Design the disc that a 5 kg tray bolts to on a geared actuator; it passes 11 N m at peak and 1.6 N m of tilt. Distances run rearward from the tray's face, and angles clockwise from the top, seen from the tray's side. The tray brings a 33.5 mm spigot 1.5 mm high, eight M2.5 screws on a 46.5 mm circle from the top, and a 3 mm pin on that circle at 67.5°. A seal's lips run on a 55 mm rim between 3.3 and 7.8 mm. At 9.3 mm lie a bearing ring of 50 mm bore and a gear ring with a 35 H6 bore, whose twelve M2 screws, on a 41 mm circle from 22.5°, enter 2.9 mm; its 2 mm dowel stands at 247.5°. A 16 × 5 shaft bearing sits at 5.5 to 10.5 mm with a 1.6 mm spring ahead of it, and a thrust washer, 28 to 34.6 mm, rests at 11.7 mm. Grease behind it mustn't reach the tray. We need 2,000 a year.

A seal lip, two bearings and a gear all locate on this disc, so it is turned from hardened and tempered 42CrMo4. The rim, spigot and bearing seat are then ground, and the whole disc is blackened against rust.

The face stays closed: 2.1 mm of steel separates the tray's recess from the bearing's pocket, and every screw and pin hole is blind. The M2.5 threads are 5 mm deep. They overlap in depth with the M2 threads from the rear, so the patterns are set apart in radius and angle, which leaves 1.7 mm between the nearest two.

A 34.99 mm spigot centres the gear ring and runs on to 11.7 mm, where its end backs the thrust washer. Between spigot and bearing hub a ring pocket, 19.5 to 30.5 mm across, takes out weight and holds grease. It leaves walls of 1.75 mm round the bearing and 2.25 mm in the spigot.

The model, in build123d:

```python
"""Output flange."""

import math
from build123d import *

LEAD_IN = 0.3  # chamfer on seats, pilots and edges
EDGE_BREAK = 0.15
GEAR_PLAY = 0.01
FRONT_OD = 16
OUTPUT_D = 55
DOWEL_L = 6
DOWEL_IN = 3.3
DOWEL_SLIP_D = 2.1
FLEX_L = 9.8
MESH_AT = 17.3
WASHER_T = 0.5
WASHER_ROOM_D = 35
FLEX_PLAY = 0.2
WASHER_ROOM = FLEX_PLAY + WASHER_T  # the thrust washer is shut in between the spigot's end and the gear ring's teeth
GEAR_SCREWS, GEAR_THREAD_L, GEAR_CORE_L = 12, 4.5, 5.1  # M2 in this disc, for the gear ring; blind, with full thread for 3.5 and the screw 2.9 in
MAIN_AT = 9.3
OUTPUT_EDGE = 0.4
RECESS_D, RECESS_DEPTH = 33.5, 1.8  # H7 register for the load
OUTPUT_CIRCLE, OUTPUT_HOLES, OUTPUT_THREAD_L = 46.5, 8, 5  # M2.5
LOCATOR_D, LOCATOR_DEPTH, LOCATOR_CLOCK = 3, 4, 67.5  # H7, for an ISO 8734 pin
OUTPUT_L = MESH_AT - FLEX_L / 2 - WASHER_ROOM  # to the end of the spigot that centres the output gear
SPRING_AT = 3.9
POCKET_ID, POCKET_OD, POCKET_AT, POCKET_CORNER = 19.5, 30.5, 5, 1  # lightens the disc and holds grease
OUTPUT_SCREW_CIRCLE = 41
OUTPUT_SCREW_CLOCK = 22.5
OUTPUT_DOWEL_CLOCK = 247.5
M2 = 2
M2_DRILL = 1.6
M25 = 2.5
M25_PITCH = 0.45
M25_DRILL = 2.05


def clock(radius, angle):
    return -radius * math.sin(math.radians(angle)), radius * math.cos(math.radians(angle))


def circle_of(diameter, count, first):
    return [clock(diameter / 2, first + k * 360 / count) for k in range(count)]


OUTPUT_POINTS = circle_of(OUTPUT_CIRCLE, OUTPUT_HOLES, 0)
OUTPUT_SCREW_POINTS = circle_of(OUTPUT_SCREW_CIRCLE, GEAR_SCREWS, OUTPUT_SCREW_CLOCK)
LOCATOR_POINT = clock(OUTPUT_CIRCLE / 2, LOCATOR_CLOCK)
OUTPUT_DOWEL_POINT = clock(OUTPUT_SCREW_CIRCLE / 2, OUTPUT_DOWEL_CLOCK)
OUTPUT_SPIGOT_D = WASHER_ROOM_D - GEAR_PLAY
OUTPUT_OUTSIDE = [(OUTPUT_D, 0, -OUTPUT_EDGE), (OUTPUT_D, MAIN_AT, LEAD_IN), (OUTPUT_SPIGOT_D, MAIN_AT, -0.2), (OUTPUT_SPIGOT_D, OUTPUT_L, LEAD_IN)]
OUTPUT_RECESS = [(RECESS_D, 0, EDGE_BREAK), (RECESS_D, RECESS_DEPTH, -0.4), (0, RECESS_DEPTH)]
OUTPUT_CAVITY = [(0, SPRING_AT), (FRONT_OD, SPRING_AT, -0.2), (FRONT_OD, OUTPUT_L, LEAD_IN)]


def half_section(outline):
    """The sketch to revolve, from a closed turned outline."""
    with BuildSketch() as half:
        Polygon(*[(d / 2, z) for d, z, *_ in outline], align=None)
        for d, z, *corner in outline:
            if corner:
                vertex = half.vertices().sort_by_distance((d / 2, z, 0))[0]
                if corner[0] > 0:
                    chamfer(vertex, corner[0])
                else:
                    fillet(vertex, -corner[0])
    return Plane.XZ * half.sketch


def drilled(diameter, depth):
    """A blind hole with the drill's point, from z = 0 down."""
    with BuildPart() as hole:
        revolve(half_section([(0, 0), (diameter, 0), (diameter, -depth), (0, -depth - 0.18 * diameter)]), Axis.Z)
    return hole.part


def front_face(z=0):
    """For holes that go in from the front."""
    return lambda points: [Location((x, y, z), (180, 0, 0)) for x, y in points]


def blind_thread():
    """M2 for a gear's screw, with a flat-bottomed core hole, from z = 0 down."""
    with BuildPart() as hole:
        revolve(half_section([(0, 0), (M2, 0), (M2, -GEAR_THREAD_L), (M2_DRILL, -GEAR_THREAD_L), (M2_DRILL, -GEAR_CORE_L), (0, -GEAR_CORE_L)]), Axis.Z)
    return hole.part


with BuildPart() as flange:
    revolve(half_section(OUTPUT_OUTSIDE + (OUTPUT_RECESS + OUTPUT_CAVITY)[::-1]), Axis.Z)
    revolve(half_section([(POCKET_ID, POCKET_AT, -POCKET_CORNER), (POCKET_OD, POCKET_AT, -POCKET_CORNER), (POCKET_OD, OUTPUT_L), (POCKET_ID, OUTPUT_L)]), Axis.Z, mode=Mode.SUBTRACT)
    with Locations(*front_face()(OUTPUT_POINTS)):  # blind, so that no grease gets out
        Hole(M25 / 2, OUTPUT_THREAD_L)
        add(drilled(M25_DRILL, OUTPUT_THREAD_L + 3 * M25_PITCH), mode=Mode.SUBTRACT)
    with Locations(*front_face()([LOCATOR_POINT])):
        add(drilled(LOCATOR_D, LOCATOR_DEPTH + 0.5), mode=Mode.SUBTRACT)
    with Locations(*[(x, y, MAIN_AT) for x, y in OUTPUT_SCREW_POINTS]):
        add(blind_thread(), mode=Mode.SUBTRACT)
    with Locations((*OUTPUT_DOWEL_POINT, MAIN_AT)):
        add(drilled(DOWEL_SLIP_D, DOWEL_L - DOWEL_IN + 0.5), mode=Mode.SUBTRACT)

result = flange.part
```
